- Keeps dust and dripping water out of a rover's electronics bay, between frame and deck.
- Datum: centre of the bay, on the frame's top face.
- Frame: a rectangle of tube 25.4 mm wide round a clear opening of 446 by 260 mm.
- Threaded inserts stand on the frame, with flat heads 13 mm across and 1.5 mm high, at (±61, ±142.7), (±110, ±142.7), (±200, ±142.7) and (±235.7, ±60) mm.
- Deck: flat aluminium sheet, 4.8 mm thick, pulled down on to those heads by M6 screws. It must rest on metal, because an arm stands on it.
- The deck comes off for major repairs and goes back on.
- 40 a year.

The insert heads set the gap at 1.5 mm, so the seal only has to fill it. I choose closed-cell foam 2.3 mm thick, squeezed by 0.8 mm, or about a third: enough to follow a coated, welded frame without holding the deck off the heads.

The ring covers the frame's full outline, 496.8 by 310.8 mm. Its opening is 448 by 262 mm, 1 mm back from the tube's inner edge all round, so no foam hangs into the bay. Sixteen 14 mm holes go round the heads with 0.5 mm to spare. Foam caught under the deck there would spoil the metal contact. The narrowest land left beside a hole is 4.7 mm.

One piece has no corner joints to leak. It is laser cut from self-adhesive sheet, which needs no cutting die, and stuck to the frame so that it stays there when the deck is lifted.

The model, in FreeCAD:

```python
"""Deck gasket."""

import FreeCAD as App
import Part
from FreeCAD import Vector


def grid(x, y):
    return [(sx * x, sy * y) for sx in BOTH for sy in BOTH]


def rounded_plate(length, width, thickness, radius):
    plate = Part.makeBox(length, width, thickness, Vector(-length / 2, -width / 2, 0))
    corners = [e for e in plate.Edges if abs(e.Length - thickness) < 1e-6]
    return plate.makeFillet(radius, corners)


TUBE_W = 25.4
BOTH = (-1, 1)
RIVET_NUT_HEAD = 13
BAY_GASKET_T = 2.3  # closed-cell foam, squeezed by a third down to the heads of the threaded inserts (rivet nuts)
BAY_X, BAY_Y = 223, 130  # clear opening of the frame
SIDE_TUBE_X, CROSS_TUBE_Y = BAY_X + TUBE_W / 2, BAY_Y + TUBE_W / 2
CROSS_NUTS, SIDE_NUTS = (-200, -110, -61, 61, 110, 200), (-60, 60)
ARM_SCREWS, LID_END_SCREWS, FRAME_SCREWS = (grid(x, CROSS_TUBE_Y) for x in CROSS_NUTS[3:])
LID_SCREWS = grid(SIDE_TUBE_X, SIDE_NUTS[1]) + LID_END_SCREWS
FRAME_NUTS = FRAME_SCREWS + LID_SCREWS + ARM_SCREWS

gasket = rounded_plate(2 * (BAY_X + TUBE_W), 2 * (BAY_Y + TUBE_W), BAY_GASKET_T, 3)
opening = rounded_plate(2 * BAY_X + 2, 2 * BAY_Y + 2, BAY_GASKET_T, 3)
holes = [
    Part.makeCylinder(RIVET_NUT_HEAD / 2 + 0.5, BAY_GASKET_T, Vector(x, y, 0))
    for x, y in FRAME_NUTS
]
gasket = gasket.cut([opening] + holes)

result = gasket
Part.show(result)
```
